A robot vacuum's laser scanner turns above the deck and needs a fixed guard that it can see through. Heights count from the seat's floor, radii from the scanner's axis, angles from the rear.

- Seat: a recess in the deck, radius 38.5 mm and 3.5 mm deep, open inside radius 31.5. Screws of 2.2 x 6.5 mm come up through its 2.5 mm floor at radius 35, at 60, 180 and 300°.
- The scanner's head, radius 30, reaches height 22.5. Its optics use heights 11.25 to 18.25 and should lose as little of the circle as possible.
- A lid surrounds the guard at heights 3.5 to 8.5, with a hole of radius 38.8. It swings up about a level axis 113 mm ahead, at height 3.
- Loads: 150 N from above in stacked cartons, 50 N sideways under furniture.
- Height: 40 mm at most.
- 300,000 a year.

The guard is a roof on three pillars that rise from a ring. The pillars stand over the three screws, so the same places carry load and thread, and each hides only about 8° of view.

The windows run from height 10.5 to 19, which leaves 0.75 mm above and below the optics. Their sill lies at radius 36.5 and their lintel at 36.0. That 3.5° cone lets the two mould halves shut on each other in the windows, without slides.

I take PC-ABS for its toughness. At the lintel a pillar measures 4.7 x 3.3 mm, or 15.6 mm². 150 N on three makes 3.2 MPa, and 9.6 MPa if one takes it all. 50 N sideways bends them with about 8 MPa.

The roof is 3 mm thick and clears the head by 2 mm. The cartons set its thickness: at a modulus of 2300 MPa, 150 N on the middle of a 2 mm roof would bend it by 1.9 mm if its edge is held rigidly, and by 4.8 mm if the edge can turn. The real edge lies between, so a 2 mm roof could come down on the head. At 3 mm the sag is between 0.6 and 1.4 mm, and the roof stays off the head. The guard is then 27.5 mm high, of the 40 mm allowed. The sides narrow upward, so the lid's hole passes as it swings.

The part in CadQuery (millimetres):

```python
"""Turret cap. Its ring and its three pillars stand in the deck's seat, and are screwed to it from below.
Here z counts from the ground, so the seat's floor lies at z = 74.5; +x points to the rear."""

from math import radians, tan
import cadquery as cq

DRAFT, SHUT_OFF = 0.6, 3.5  # on walls, and where steel shuts on steel
LEAD = 0.3  # lead-in chamfer
SMALL_PILOT = 1.75
SIDES = (-1, 1)  # left, right
TURRET_R = 36
TURRET_Z = 102
TURRET_ROOF = 3  # at 2 mm, stacked cartons could press it onto the scanner's head
TURRET_WINDOW = (85, 93.5)
TURRET_SILL_R = TURRET_R + (TURRET_WINDOW[1] - TURRET_WINDOW[0]) * tan(radians(SHUT_OFF))
TURRET_POSTS = (60, 180, 300)
TURRET_FOOT_Z = 74.5
TURRET_SCREW_R = 35


def pilot(d, mouth, end):
    """The cored hole of a thread-forming screw, with a lead-in at its mouth."""
    r = (d + 0.08) / 2
    return turned([(0, mouth), (r + LEAD, mouth), (r, mouth + LEAD), (r - (end - mouth) * tan(radians(0.55)), end), (0, end)])


def turned(profile):
    """The profile (r, z) revolved about the vertical through the origin."""
    return cq.Workplane("XZ").polyline(profile).close().revolve(360, (0, 0, 0), (0, 1, 0))


def spun(solid, angle):
    return solid.rotate((0, 0, 0), (0, 0, 1), angle)


(sill, lintel), foot, inner = TURRET_WINDOW, TURRET_FOOT_Z, TURRET_SCREW_R - 2.1

roof = turned([(0, TURRET_Z), (TURRET_R - 0.3, TURRET_Z), (TURRET_R, lintel), (TURRET_R - 2, lintel), (TURRET_R - 2.2, TURRET_Z - TURRET_ROOF), (0, TURRET_Z - TURRET_ROOF)])
roof = roof.edges(cq.selectors.RadiusNthSelector(0)).fillet(0.8)
roof = roof.edges(">Z").fillet(2.5)
ring = turned([(TURRET_SILL_R + 0.2, foot), (TURRET_R + 2.3, foot), (TURRET_R + 2.1, sill - 1), (TURRET_R + 1.6, sill), (TURRET_SILL_R, sill)])

pillar = turned([(inner, foot), (TURRET_R + 1, foot), (TURRET_R + 1, sill - 1), (TURRET_SILL_R, sill), (TURRET_R, lintel), (TURRET_R - 1.2, TURRET_Z - 1.5), (inner - 0.25, TURRET_Z - 1.5)])
top_y = 2.45
foot_y = top_y - (TURRET_Z - foot + 1) * tan(radians(DRAFT))
pillar = pillar.intersect(
    cq.Workplane("YZ")
    .polyline([(-foot_y, foot - 1), (foot_y, foot - 1), (top_y, TURRET_Z), (-top_y, TURRET_Z)])
    .close()
    .extrude(50)
)

# The windows' round corners
middle = cq.Plane(origin=(0, 0, (sill + lintel) / 2), xDir=(0, 1, 0), normal=(1, 0, 0))
windows = (
    cq.Workplane(middle)
    .pushPoints([(way * 6.2, 0) for way in SIDES])
    .rect(8, lintel - sill)
    .extrude(50)
    .edges("|X")
    .fillet(1.8)
)
corners = cq.Workplane(middle).rect(8, lintel - sill + 2).extrude(50).cut(windows)
upper = turned([(TURRET_R - 1.9, lintel - 1.8), (TURRET_R - 0.1, lintel - 1.8), (TURRET_R - 0.1, lintel + 0.5), (TURRET_R - 1.9, lintel + 0.5)])
lower = turned([(TURRET_R + 0.35, sill - 0.5), (TURRET_R + 1.3, sill - 0.5), (TURRET_R + 1.1, sill + 1.8), (TURRET_R, lintel - 1), (TURRET_R - 0.5, lintel - 1), (TURRET_R + 0.1, sill + 1.8)])
upper = corners.intersect(upper)
lower = corners.intersect(lower)

screw_hole = pilot(SMALL_PILOT, foot, sill - 1).translate((TURRET_SCREW_R, 0, 0))

cap = roof.union(ring)
for part in (pillar, upper, lower):
    for angle in TURRET_POSTS:
        cap = cap.union(spun(part, angle))
for angle in TURRET_POSTS:
    cap = cap.cut(spun(screw_hole, angle))

result = cap
```
